The shelf above a delivery robot's bay carries electronics and the door drive, and ties the covers. 1,000 a year.

Datum: underside centre; y rearward, z up.
- Posts 20 square at (±174, ±135); M4 at z 52 on their faces toward the middle.
- Bay liner: M4 at x ±100, z 15, on plane y −177.
- Side covers drop onto it by 4.5 mm studs, heads 8, at (±180, ±80), z 28. Their weight rests on the floor under the bay, so the studs need room beneath them here.
- Rear panel: M4 at x ±85, z 28, on plane y 216.
- M4 from above: computer (−80 ±50, 20 ±61), radio (−60 ±52, 128), battery (96 ±52, 98), drive (68, −130 and −110). Board, M3: (100 ±60, 20 ±35).
- Door lands at (±153, −165) with 50 N; the drive lifts with 55 N; units weigh 1.3 kg.
- Keep free: a hand key along x 34, z 25 from the rear; cables at (158, 155), (108, 176) and (0, 192).

Everything sits on one level or on upright planes round it, so one bent sheet can do it all. I use 2 mm aluminium, laser-cut and folded; the upturned edges stiffen it enough for light units and a 55 N drive.

All flanges point up, which keeps them clear of the bay below. Four narrow ones lie against the posts. Two of 216 mm run between the posts and hold the side covers in slots 4.8 mm wide, open and flared at the top, so a stud drops in without aiming. The slots end 1 mm below the studs, which leaves the covers' weight to the floor under the bay. One faces the liner.

That last one limits the drive's foot: the bend's 2 mm inside radius begins at y −173, and would lift the edge of a foot that reaches forward to y −174 by 0.27 mm. I ask the drive's designer to take 1.5 mm off the front of the foot and of the bend beside it. They then end at y −172.5, and the foot lies flat with 0.5 mm to spare; its screws stay where they are.

At the rear, a full-width flange would block the hand key. Two tabs, 40 mm wide, leave 114 mm between them, and the key passes at x = 34, the middle cable at x = 0. The rear corners are cut back for the cables.

Sheet this thin holds no good M4 thread. Holes of 5.4 mm take pressed-in nuts, so each unit is screwed down from above; four 4.2 mm holes take the board's standoffs.

The part in CadQuery (millimetres):

```python
"""Shelf."""

import math
import cadquery as cq

X, Y, Z = cq.Vector(1, 0, 0), cq.Vector(0, 1, 0), cq.Vector(0, 0, 1)
SIDES = (1, -1)


def four(x, y):
    return [(i * x, j * y) for j in (-1, 1) for i in SIDES]


def pair(x, y):
    return [(i * x, y) for i in SIDES]


WALL = 3
CLEAR = {3: 3.4, 4: 4.5, 5: 5.5, 6: 6.6, 8: 8.4, 10: 10.5}  # ISO 273 clearance holes
CLINCH_HOLE = {4: 5.4}
STANDOFF_HOLE = 4.2
STUD_D = 4.5
STUD_PLAY = 0.3
SILL_Z = 272
CAP_Z = 874
SHELL_Z = (SILL_Z + CAP_Z) / 2
SHELL_BOSS_Y, SHELL_BOSS_Z, FLANGE_X = 80, (-285, 0, 285), 180
HATCH_SCREW_X = 85
HATCH_SEAT_Y = 216
HATCH_TAB_W = 40
SHEET = 2
CONTROL_HOLES = four(60, 35)
DOOR_CONTROL_AT = (100, 20)
RESERVE_AT = (96, 98)
RESERVE_HOLES = pair(52, 0)
COMPUTER_AT = (-80, 20)
COMPUTER_HOLES = four(50, 61)
ROUTER_AT = (-60, 128)
ROUTER_HOLES = pair(52, 0)
POST = 20
POST_X = 174
POST_Y = 135
SHELF_Z = 545
FLANGE_L = 216
FLANGE_EDGE = 12
SHELF_SCREW_Z = 597
BAY_DEPTH = 340
MOUTH_Y = -180
LINER_BACK_Y = MOUTH_Y + BAY_DEPTH + WALL
LINER_SCREW_X = 100
LINER_SCREW_Z = 560
MAST_SCREW_X = 68
MAST_SCREW_Y = (-130, -110)


def flange(corner, out, up, width, height, t):
    """A bend and its leg. corner: the middle of the edge where the two outer faces would meet."""
    return (
        cq.Workplane(cq.Plane(origin=corner, xDir=out, normal=out.cross(up)))
        .moveTo(-3 * t, 0)
        .lineTo(-2 * t, 0)
        .tangentArcPoint((0, 2 * t), relative=False)
        .lineTo(0, height)
        .lineTo(-t, height)
        .lineTo(-t, 2 * t)
        .tangentArcPoint((-2 * t, t), relative=False)
        .lineTo(-3 * t, t)
        .close()
        .extrude(width / 2, both=True)
    )


def pins(points, y, d, length):
    """Straight rods along y, centred on points (x, z) at y."""
    return cq.Workplane("XZ", origin=(0, y, 0)).pushPoints(points).circle(d / 2).extrude(length / 2, both=True)


def spread(centres, pattern):
    return [(x + u, y + v) for x, y in centres for u, v in pattern]


def open_slot(y, z):
    """A cutter for a stud at y, z, which flares toward the flange's edge."""
    half = (STUD_D + STUD_PLAY) / 2
    return (
        cq.Workplane("YZ", origin=(0, y, z))
        .moveTo(half, 0)
        .lineTo(half, FLANGE_EDGE / 2)
        .lineTo(half + 3, FLANGE_EDGE + 1)
        .lineTo(-half - 3, FLANGE_EDGE + 1)
        .lineTo(-half, FLANGE_EDGE / 2)
        .lineTo(-half, 0)
        .threePointArc((0, -half), (half, 0))
        .close()
        .extrude(FLANGE_X, both=True)
    )


def side_flanges(stud_z, t, spare=1):
    """The two flanges that hold the side shells' studs. spare: room under the studs."""
    part = cq.Workplane()
    for side in SIDES:
        part = part.add(flange((side * FLANGE_X, 0, 0), X * side, Z, FLANGE_L, stud_z + FLANGE_EDGE, t))
    part = part.combine()
    for y, z in pair(SHELL_BOSS_Y, stud_z + STUD_PLAY / 2 - spare):
        part = part.cut(open_slot(SHELL_BOSS_Y if y > 0 else -SHELL_BOSS_Y, z))
    return part


LEVELS = [SHELL_Z + z for z in SHELL_BOSS_Z]
MAST_SCREWS = [(MAST_SCREW_X, y) for y in MAST_SCREW_Y]
SHELF_UNIT_SCREWS = spread([COMPUTER_AT], COMPUTER_HOLES) + spread([ROUTER_AT], ROUTER_HOLES) + spread([RESERVE_AT], RESERVE_HOLES)  # all from above, within reach of the hatch

t, front, post = SHEET, MOUTH_Y + WALL, POST_Y - POST / 2
waist, wide, core, end = FLANGE_X - 3 * t, POST_X + POST / 2, POST_X - POST / 2 - 3, FLANGE_L / 2 + 2 * t
side = [(core, front + 3 * t), (core, 3 * t - post), (wide, 3 * t - post), (wide, -end), (waist, -end), (waist, end), (wide, end), (wide, post - 3 * t), (core, post - 3 * t), (core, post + 18), (core - 25, post + 18), (core - 25, LINER_BACK_Y)]
tab, back = HATCH_SCREW_X + FLANGE_EDGE, HATCH_SEAT_Y - 3 * t
side += [(tab, LINER_BACK_Y), (tab, back), (tab - HATCH_TAB_W, back), (tab - HATCH_TAB_W, LINER_BACK_Y)]

part = (
    cq.Workplane("XY")
    .polyline(side + [(-x, y) for x, y in side[::-1]])
    .close()
    .extrude(t)
    .faces(">Z")
    .workplane(origin=(0, 0, 0))
    .pushPoints(MAST_SCREWS + SHELF_UNIT_SCREWS)
    .hole(CLINCH_HOLE[4])
    .pushPoints(spread([DOOR_CONTROL_AT], CONTROL_HOLES))
    .hole(STANDOFF_HOLE)
)
part = part.union(side_flanges(LEVELS[1] - SHELF_Z, t))
part = part.union(flange((0, front, 0), -Y, Z, 2 * (LINER_SCREW_X + FLANGE_EDGE), LINER_SCREW_Z - SHELF_Z + 7, t))
part = part.cut(pins(pair(LINER_SCREW_X, LINER_SCREW_Z - SHELF_Z), front, CLINCH_HOLE[4], 3 * t))
for x, y in four(POST_X, post):
    part = part.union(flange((x, y, 0), Y * math.copysign(1, y), Z, POST, SHELF_SCREW_Z - SHELF_Z + 8, t))
    part = part.cut(pins([(x, SHELF_SCREW_Z - SHELF_Z)], y, CLEAR[4], 3 * t))
# the rear panel's tabs; the door's key passes between them
for x, y in pair(tab - HATCH_TAB_W / 2, HATCH_SEAT_Y):
    part = part.union(flange((x, y, 0), Y, Z, HATCH_TAB_W, LEVELS[1] - SHELF_Z + FLANGE_EDGE, t))
part = part.cut(pins(pair(HATCH_SCREW_X, LEVELS[1] - SHELF_Z), HATCH_SEAT_Y, CLINCH_HOLE[4], 3 * t))

result = part
```
